This cover closes the left track drive of a toy tank and carries the outer part of its axle.

Datum: x from the toy's middle plane; (y, z) from mid-wheelbase and floor.

- The gear frame's face is at x = 6.5. Its screw bosses end at x = 12, at (9.6, 31) and (50.3, 14). Its boss for the pin of the lift's clutch, 3.5 mm across at (4.4, 25.9), ends at x = 9.1.
- Gear pins, 1.5 mm: (31.1, 16.5) ending at x = 20.6; (22.1, 16.5) and (13.1, 16.5) ending at x = 18.9. They are fixed in the frame.
- Their gears end at x = 17.4, 13.7 and 11.5, with tip radii up to 7.1 mm.
- Motor: 12 mm round, 10 mm over flats facing y, on (4.1, 16.5), from x = 10.4 to 25.4, with tags behind. Two jaws on the frame hold it above and below; their outer radius is 7.2 mm and they end at x = 13.6.
- Axle: 2 mm at (39.5, 15.5), its collar ending at x = 18.65. Its gear, of 6.6 mm tip radius, lies from x = 13.7 to 17.3. The wheel's hub starts at x = 36.0; the track loads it with 3 N at x = 38.
- Hull: screw boss top at (x, y, z) = (23.2, 22, 13); side wall from x = 27.7, with a 5.4 mm slot for the axle.
- 100,000 a year.

The track pulls on the axle at x = 38, so its bearing should end as near to that as the wheel allows. A boss 5.2 mm across runs out through the hull's slot to x = 35.6. Only its last 4 mm are bored to 2.1 mm. The rest is opened to 2.7 mm at its mouth, and narrows with its draft to 2.4 mm, so that the long core need not be exact and the axle does not rub.

The cover is an ABS tray with 1.1 mm walls. A deeper pocket covers the motor, with low ribs that steady it on flats and round sides, and an opening behind for the tags.

The pins are fixed in another moulding. Their seats here are therefore 1.6 mm across and 0.1 mm deeper than the pins reach, so the cover goes on without forcing. Two ears take the frame's screws, and a notched foot stands on the hull's boss and holds the unit down.

The part in CadQuery (millimetres):

```python
"""Gear cover left."""

import math
import cadquery as cq

WALL = 1.4
CASE_WALL = 1.1
DRAFT = 1.0
FINE_DRAFT = 0.6
CASE_CORNER_R = 0.55
ROOT_CORNER_R = 0.35
LEAD_IN = 0.3  # at the mouth of each bore and the point of each pin
BOSS_D = 4.4
SCREW_HOLE_D = 2.3
WHEELBASE = 79
AXLE_Y, AXLE_Z = WHEELBASE / 2, 15.5
AXLE_BORE = 2.1
AXLE_BOSS_D = 5.0
AXLE_BOSS_X = 35.6
FLOOR_Z = 5.6
ARM_PIVOT = (1.7, 36.8)
PIN_SEAT = 1.6
PIN_BOSS_D = 3.5
PIN_GRIP = 2.8
MODULE = 0.5
PINION = 9
CLUSTER = 27
OUTPUT = 25
SECTOR = 36
GEAR_STEP = 2.2
CLUSTER_LENGTH = 4.4
OUTPUT_FACE = 3.6  # a held wheel bends these teeth with 20 MPa
FINAL_LENGTH = GEAR_STEP + OUTPUT_FACE + 0.1
FRAME_X = 6.5
COVER_X = 19.9
CASE_BOTTOM = FLOOR_Z + WALL + 0.1
DRIVE_GEAR_X = 7.1
DRIVE_MOTOR_X = 10.4
DRIVE_MOTOR = (12, 10, 15)
COVER_SCREWS = [(9.6, 31), (50.3, 14)]
COVER_EAR_X = 12
UNIT_SCREW = (23.2, 22, 13)
EAR_T = 1.3
PIN_LENGTH = 14
DRIVE_PIN_X = (6.6, 4.9, 4.9)
LIFT_PIN_LENGTH = 16  # the lift's gears fill the case from wall to wall, so their pins' seats lie outside
MOTOR_JAW_R = 7.1


def step(start, length, angle):
    """The point that lies `length` from `start` in the direction `angle`."""
    return start[0] + length * math.cos(math.radians(angle)), start[1] + length * math.sin(math.radians(angle))


def bearing(start, end):
    return math.degrees(math.atan2(end[1] - start[1], end[0] - start[0]))


def centres(teeth):
    """Centre distance from a pinion to a wheel."""
    return MODULE * (PINION + teeth) / 2


DRIVE_PINS = [step((AXLE_Y, AXLE_Z), centres(OUTPUT), 173)]
for _ in range(2):
    DRIVE_PINS.append(step(DRIVE_PINS[-1], centres(CLUSTER), 180))
DRIVE_MOTOR_AT = step(DRIVE_PINS[-1], centres(CLUSTER), 180)
LIFT_PINS = [step(ARM_PIVOT, centres(SECTOR), -76)]
TOP = cq.Plane.named("XY")
SIDE = cq.Plane.named("YZ")  # sketches in (y, z), extruded along +x
FRONT = cq.Plane.named("XZ")  # sketches in (x, z), extruded along -y
Z = cq.Vector(0, 0, 1)


def rect(x0, x1, y0, y1):
    return [(x0, y0), (x1, y0), (x1, y1), (x0, y1)]


def around(at, w, h):
    return rect(at[0] - w / 2, at[0] + w / 2, at[1] - h / 2, at[1] + h / 2)


def solid_of(facets):
    faces = [cq.Face.makeFromWires(cq.Wire.makePolygon(corners, close=True)) for corners in facets]
    return cq.Solid.makeSolid(cq.Shell.makeShell(faces))


def prism(outline, start, end, draft=0, inset=0, plane=TOP):
    """A polygon drawn at height `start` and extruded to `end`. Its sides lean in by `draft`."""
    points = [cq.Vector(*p, 0) for p in outline]
    sides = list(zip(points, points[1:] + points[:1]))
    sense = math.copysign(1, sum(a.cross(b).z for a, b in sides))
    normals = [Z.cross(b - a).normalized() * sense for a, b in sides]

    def ring(height):
        move = inset + abs(height - start) * math.tan(math.radians(draft))
        corners = []
        for k, p in enumerate(points):
            m, n = normals[k - 1], normals[k]
            shift = cq.Vector(n.y - m.y, m.x - n.x, 0) * (move / m.cross(n).z)
            corners.append(plane.toWorldCoords(p + shift + Z * height))
        return corners

    a, b = ring(start), ring(end)
    return solid_of([a, b, *[(a[k - 1], a[k], b[k], b[k - 1]) for k in range(len(a))]])


def bodies(*solids):
    """Several solids on one workplane."""
    return cq.Workplane().newObject(list(solids))


def rounded(room, radius):
    """A room with its corners rounded, all but those of the face that opens along -x."""
    return cq.Workplane(obj=room).edges("not <X").fillet(radius)


def inside_corners(part, x, y_min=-99):
    """The edges at this x, beyond y_min, in which two faces meet in a hollow, at 40 degrees or more."""
    solid, corners = part.solids().val(), []
    for edge in part.edges().vals():
        points = [edge.positionAt(k) for k in (0, 0.3, 0.7, 1)]
        if not all(abs(p.x - x) < 0.01 and p.y > y_min - 0.01 for p in points):
            continue
        faces = edge.ancestors(solid, "Face").Faces()
        if len(faces) != 2:
            continue
        middle = edge.positionAt(0.5)
        n, m = [face.normalAt(middle) for face in faces]
        # A small step out of one face and behind the other stays in the material only in a hollow
        if math.degrees(n.getAngle(m)) > 40 and solid.isInside(middle + (n - m) * 0.01):
            corners.append(edge)
    return corners


OUTPUT_X = DRIVE_GEAR_X + 3 * GEAR_STEP
MOTOR_POCKET = around(DRIVE_MOTOR_AT, DRIVE_MOTOR[1] + 0.9, 2 * MOTOR_JAW_R + 0.4)
POCKET_END_X = DRIVE_MOTOR_X + DRIVE_MOTOR[2] + 0.1
DRIVE_STACK = [
    (OUTPUT_X - k * GEAR_STEP, OUTPUT_X - k * GEAR_STEP + length)
    for k, length in enumerate((FINAL_LENGTH, CLUSTER_LENGTH, CLUSTER_LENGTH), 1)
]  # each cluster's two faces


def tray_outline():
    (y0, z0), _, (_, z1), _ = [
        (y + dy * CASE_WALL, z + dz * CASE_WALL) for (y, z), (dy, dz) in zip(MOTOR_POCKET, rect(-1, 1, -1, 1))
    ]
    return [(y0, z0), (6.5, z0), (9, CASE_BOTTOM), (43.5, CASE_BOTTOM), (47.8, 11.5),
            (47.8, 19.5), (42, 25.3), (9, 25.3), (7.2, z1), (y0, z1)]


def across(at, x0, x1, d, draft=0):
    """A boss or hole along x through the point (y, z), which narrows from x0 to x1."""
    start, way, length = cq.Vector(x0, *at), cq.Vector(math.copysign(1, x1 - x0), 0, 0), abs(x1 - x0)
    if not draft:
        return cq.Solid.makeCylinder(d / 2, length, start, way)
    return cq.Solid.makeCone(d / 2, d / 2 - length * math.tan(math.radians(draft)), length, start, way)


def mouth(at, x, d, lead=LEAD_IN):
    """The lead-in of a hole of diameter d that begins at `x` and runs along +x."""
    return across(at, x, x + lead + 0.1, d + 2 * lead, 45)


def pin_seat(at, face, floor, d):
    """A blind hole along x that holds a pin over its last PIN_GRIP, at the end of a funnel."""
    funnel = floor - face - PIN_GRIP
    wide = d + 2 * funnel * math.tan(math.radians(FINE_DRAFT))
    return bodies(across(at, face, floor, d), mouth(at, face, wide), across(at, face, face + funnel, wide, FINE_DRAFT))


def clutch_boss_notch():
    """The frame's boss for the clutch's pin enters this notch in the cover's rim."""
    return prism(around(LIFT_PINS[0], PIN_BOSS_D + 0.3, 5), FRAME_X, LIFT_PIN_LENGTH / 2 + 1.3, FINE_DRAFT, plane=SIDE)


inner, (motor_y, motor_z), first = COVER_X - CASE_WALL, DRIVE_MOTOR_AT, DRIVE_PINS[-1]
wall_y, wall_x = MOTOR_POCKET[1][0], DRIVE_GEAR_X + CLUSTER_LENGTH + 0.15
axle = (AXLE_Y, AXLE_Z)

cover = cq.Workplane(obj=prism(tray_outline(), FRAME_X, COVER_X, FINE_DRAFT, plane=SIDE)).union(
    prism(MOTOR_POCKET, FRAME_X, POCKET_END_X + CASE_WALL, FINE_DRAFT, -CASE_WALL, SIDE)
)

# Ears for its two screws, and the foot that is screwed to the tub
for at, root in zip(COVER_SCREWS, ((COVER_SCREWS[0][0] + 2, 24), (46, COVER_SCREWS[1][1]))):
    cover = cover.union(
        cq.Workplane("YZ", origin=(COVER_EAR_X, (at[0] + root[0]) / 2, (at[1] + root[1]) / 2))
        .slot2D(math.dist(at, root) + BOSS_D + 0.2, BOSS_D + 0.2, bearing(root, at))
        .extrude(EAR_T)
    )
x, y, z = UNIT_SCREW
cover = (
    cover.union(prism(around((y, z + EAR_T / 2), 7, EAR_T + 0.06), inner, x + 2.6, FINE_DRAFT, plane=SIDE))
    .cut(
        cq.Workplane(origin=(x - SCREW_HOLE_D / 2, y, z - 1))
        .box(SCREW_HOLE_D / 2 + 3, SCREW_HOLE_D, 3, centered=(False, True, False))
    )
    .union(across(axle, inner, AXLE_BOSS_X, AXLE_BOSS_D + 0.2, FINE_DRAFT))
)
cover = cover.newObject(inside_corners(cover, COVER_X, wall_y + 2)).fillet(CASE_CORNER_R)
cover = cover.cut(rounded(prism(tray_outline(), FRAME_X, inner, FINE_DRAFT, CASE_WALL, SIDE), CASE_CORNER_R))

# Rear wall of the motor's pocket, and the bosses that take the pins
cover = cover.union(
    prism(rect(wall_y - 0.4, wall_y + CASE_WALL, 8, 24.6), wall_x, inner + 0.5, -FINE_DRAFT, plane=SIDE)
).union(
    prism(rect(wall_y, first[0], motor_z - 0.6, motor_z + 0.6), wall_x, inner + 0.5, -FINE_DRAFT, plane=SIDE)
)
cover = cover.union(
    bodies(*[across(at, inner, high + 0.15, PIN_BOSS_D, FINE_DRAFT) for at, (_, high) in zip(DRIVE_PINS, DRIVE_STACK)])
)
cover = (
    cover.union(across(DRIVE_PINS[0], COVER_X, DRIVE_PIN_X[0] + PIN_LENGTH + 0.1 + CASE_WALL, PIN_BOSS_D + 0.3, DRAFT))
    .cut(rounded(prism(MOTOR_POCKET, FRAME_X, POCKET_END_X, FINE_DRAFT, plane=SIDE), CASE_CORNER_R))
    .cut(prism(around(DRIVE_MOTOR_AT, 4.4, 10), POCKET_END_X, 28, plane=SIDE))
)
cover = cover.newObject(inside_corners(cover, inner)).fillet(ROOT_CORNER_R)
cover = cover.newObject(inside_corners(cover, COVER_X)).fillet(ROOT_CORNER_R)
cover = cover.cut(clutch_boss_notch())

# Two low ribs on each flat and one on each round side steady the motor
for way in (-1, 1):
    face, root = motor_y + way * DRIVE_MOTOR[1] / 2, motor_y + way * (DRIVE_MOTOR[1] / 2 + 0.7)
    ramp = prism(
        [(wall_x, root), (wall_x + 1.5, face), (POCKET_END_X + 0.5, face), (POCKET_END_X + 0.5, root)],
        motor_z - 3, motor_z + 3,
    )
    for dz in (-2, 2):
        rib = prism(around((root, motor_z + dz), 1.48, 1.2), POCKET_END_X + 0.5, wall_x, FINE_DRAFT, plane=SIDE)
        cover = cover.union(cq.Workplane(obj=ramp).intersect(rib))
    face, root = motor_z + way * (DRIVE_MOTOR[0] / 2 + 0.02), motor_z + way * (MOTOR_JAW_R + 0.5)
    cover = cover.union(
        prism(
            [(inner, root), (inner + 3.7, face), (POCKET_END_X + 0.5, face), (POCKET_END_X + 0.5, root)],
            -motor_y - 0.5, -motor_y + 0.5, plane=FRONT,
        )
    )

for at, floor, (_, high) in zip(DRIVE_PINS, DRIVE_PIN_X, DRIVE_STACK):
    cover = cover.cut(pin_seat(at, high + 0.15, floor + PIN_LENGTH + 0.1, PIN_SEAT))
cover = cover.cut(
    bodies(
        across(axle, inner, AXLE_BOSS_X - 4, 2.7, FINE_DRAFT),
        across(axle, inner, AXLE_BOSS_X, AXLE_BORE),
        mouth(axle, inner, 2.7),
        mouth(axle, AXLE_BOSS_X - 4, AXLE_BORE, 0.16),
    )
)
cover = cover.cut(
    cq.Workplane("YZ", origin=(COVER_EAR_X, 0, 0)).pushPoints(COVER_SCREWS).circle(SCREW_HOLE_D / 2).extrude(EAR_T)
)

result = cover
```
